This is the top cover over the rear of a warehouse truck, round the shaft of its control arm. Heights are from the floor, x from the rear face.

- Below, it meets a body cover at height 745: 450 wide at the rear, slanting out to 850 at x 115.
- In front, a sheet deck begins at x 281. Its top is at 830 and 750 wide, with sides sloping out to 850 at 745.
- A 46 mm shaft turns through it at x 215. A collar on the shaft reaches up to 817.
- Two posts end at 819, at x 170 and 200 either side of centre, for M6 screws.
- The control arm's base sweeps round at 836; nothing may touch it.
- Indoor use, with occasional knocks. 100 a year.

The shape slopes at the rear and both sides, which suits vacuum forming: ABS sheet over one male tool, affordable at 100 a year. The sides lean in 50 mm over 85 mm of height, about 30°, so the shell lifts straight off the tool. The skin is 3 mm and the upper edges are rounded to 14 mm.

The top follows the deck at 830. Screw heads standing on it would come too close to the turning arm, so a tray is sunk 8 mm into it. The tray's floor is at 822 and its underside at 819, resting on the posts and 2 mm above the collar. An M6 cap head on a thin washer then ends just below 830.

The shaft's hole is 50 mm, 2 mm clear all round. The post holes are 8 mm, which forgives some shrinkage. The front is left open and stops 1 mm short of the deck.

CAD program (FreeCAD, mm):

```python
"""Hood."""

import math
import FreeCAD as App
import Part
from FreeCAD import Vector

BODY_HALF, REAR_HALF, FACET_X, CORNER_R = 425, 225, 115, 32
COVER_TOP = 745
TOP_Z, TOP_HALF, HOOD_X, HOOD_T, HOOD_TRAY = 830, 375, 280, 3, 8
HOOD_POST_X, HOOD_POST_Y = 170, 200
DRIVE_X = 215
SIDES = (1, -1)  # left, right


def outline(points, z, r, square=()):
    """A closed wire at height z, with its corners rounded to r except the square ones."""
    corners = []
    for i, point in enumerate(points):
        p = Vector(*point, z)
        if point in square:
            corners.append((p, None, p))
            continue
        back = (Vector(*points[i - 1], z) - p).normalize()
        ahead = (Vector(*points[(i + 1) % len(points)], z) - p).normalize()
        half = back.getAngle(ahead) / 2
        middle = p + (back + ahead).normalize() * (r / math.sin(half) - r)
        reach = r / math.tan(half)
        corners.append((p + back * reach, middle, p + ahead * reach))
    edges = []
    for i, (start, middle, end) in enumerate(corners):
        edges.append(Part.LineSegment(corners[i - 1][2], start).toShape())
        if middle is not None:
            edges.append(Part.Arc(start, middle, end).toShape())
    return Part.Wire(edges)


def about_x(*half):
    return [*half, *((x, -y) for x, y in reversed(half))]


def patch(x0, x1, y0, y1, z, r):
    return outline([(x0, y0), (x1, y0), (x1, y1), (x0, y1)], z, r)


def inset(points, t):
    """An open line moved t to its left."""
    normals = [Vector(a[1] - b[1], b[0] - a[0], 0).normalize() for a, b in zip(points, points[1:])]
    moves = [(m + n) * (t / (1 + m.dot(n))) for m, n in zip([normals[0], *normals], [*normals, normals[-1]])]
    return [(x + move.x, y + move.y) for (x, y), move in zip(points, moves)]


def body_line(front):
    """The body in plan, from its left side round the rear to its right."""
    return about_x((front, BODY_HALF), (FACET_X, BODY_HALF), (0, REAR_HALF))


def bore(shape, d, depth, *places):
    """A hole into the face at each place."""
    for place in places:
        shape = shape.cut(Part.makeCylinder(d / 2, depth + 1, place - Vector(0, 0, depth)))
    return shape


def hood_body(wall, front, foot=COVER_TOP):
    """The hood as one solid, wall inside its skin: from the height of foot up, and forward to front."""
    slope = (BODY_HALF - TOP_HALF) / (TOP_Z - COVER_TOP)
    lean = wall * math.hypot(1, slope)
    top_z = TOP_Z - wall

    sections = []
    for z in (foot, top_z):
        line = inset(body_line(front), (z - COVER_TOP) * slope + lean)
        sections.append(outline(line, z, CORNER_R + 8 - lean, square=(line[0], line[-1])))
    body = Part.makeLoft(sections, True, True)
    rim = [e for e in body.Edges if e.CenterOfMass.z > top_z - 0.01 and e.CenterOfMass.x < front - 1]
    body = body.makeFillet(14 - wall, rim)

    sections = []
    for z, grow in ((top_z - HOOD_TRAY, 0.4 * wall), (top_z, 0.4 * wall + HOOD_TRAY)):
        sections.append(patch(125 - grow, 262 + grow, -290 - grow, 290 + grow, z, 30 + grow))
    body = body.cut(Part.makeLoft(sections, True, True))
    top = max(body.Faces, key=lambda face: face.CenterOfMass.z)
    tray_rim = min(top.Wires, key=lambda wire: wire.Length)
    return body.makeFillet(10 - wall, tray_rim.Edges)


part = hood_body(0, HOOD_X)
part = part.cut(hood_body(HOOD_T, HOOD_X + 5, COVER_TOP - 5))
part = bore(part, 50, HOOD_T + 1, Vector(DRIVE_X, 0, TOP_Z - HOOD_TRAY))
part = bore(part, 8, HOOD_T + 1, *(Vector(HOOD_POST_X, s * HOOD_POST_Y, TOP_Z - HOOD_TRAY) for s in SIDES))

result = part
Part.show(result)
```
